- Hinge pin for the tipping lever of a pallet stopper.
- Datum: the middle of the pin.
- Lever: 10 mm reamed hole, 19.9 wide, with an 8 mm gap in its middle.
- Support: two iron cheeks with 10 mm reamed holes, 20.2 apart inside. Their outer faces are rough castings, about 36.4 apart.
- A spring coil with a 12 mm inside diameter sits in the gap.
- Peak load 2,120 N at each stop, with a 24° swing; greased once at assembly.
- Must come out with hand tools when the lever is changed.
- Dust and oil mist; 3,000 a year.

Bending decides more than shear here. Each half of the lever pushes with 1,060 N, 7.2 mm from the middle of its cheek: 7.6 N m / 96.7 mm³ = 79 MPa. Shear is only 14 MPa.

C45 is turned, hardened and ground to 9.95 mm, which gives a running fit and a surface that wears slowly against iron. Zinc keeps off rust. A small 60° centre in each end, 2.12 mm across, carries the pin for grinding. In a plain 90° cone a 60° machine centre would stand on its point. Here the point reaches at most 1.84 mm down, so a 1 mm pilot hole, 2.3 mm deep from the end face, keeps it clear.

A circlip at each end holds it, so pliers are enough to free it. The grooves are 1.1 mm wide and 9.6 mm across, with 38.2 mm between them. That leaves about 1.8 mm over the cheeks, because their outer faces are not machined. At 43 mm overall, 1.3 mm of pin stands outside each groove, end chamfer included.

The part in FreeCAD (millimetres):

```python
"""Lever pin."""

import FreeCAD as App
import Part
from FreeCAD import Vector

RUN = 0.05  # play of running fits, taken off the shaft
LEAD = 0.5
PIVOT_D = 10
LEVER_PIN = (PIVOT_D, 43, 9.6, 1.1, 19.1)
CENTRE_D, PILOT_D, PILOT_DEEP = 2.12, 1, 2.3  # 60-degree centre in each end of the pin; its pilot hole clears the machine centre's point


def ring(inner_d, outer_d, z, height):
    base = Vector(0, 0, z)
    return Part.makeCylinder(outer_d / 2, height, base).cut(Part.makeCylinder(inner_d / 2, height, base))


def grooved_pin(d, length, groove_d, groove_w, inner):
    pin = Part.makeCylinder((d - RUN) / 2, length, Vector(0, 0, -length / 2))
    pin = pin.makeChamfer(LEAD, [e for e in pin.Edges if isinstance(e.Curve, Part.Circle)])
    for z in (inner, -inner - groove_w):
        pin = pin.cut(ring(groove_d, d, z, groove_w))
    centre_deep = CENTRE_D / 2 * 3 ** 0.5
    for end in (1, -1):
        outward = Vector(0, 0, end)
        pin = pin.cut(Part.makeCone(0, CENTRE_D / 2, centre_deep, outward * (length / 2 - centre_deep), outward))
        pin = pin.cut(Part.makeCylinder(PILOT_D / 2, PILOT_DEEP, outward * (length / 2 - PILOT_DEEP), outward))
    return pin


result = grooved_pin(*LEVER_PIN)
Part.show(result)
```
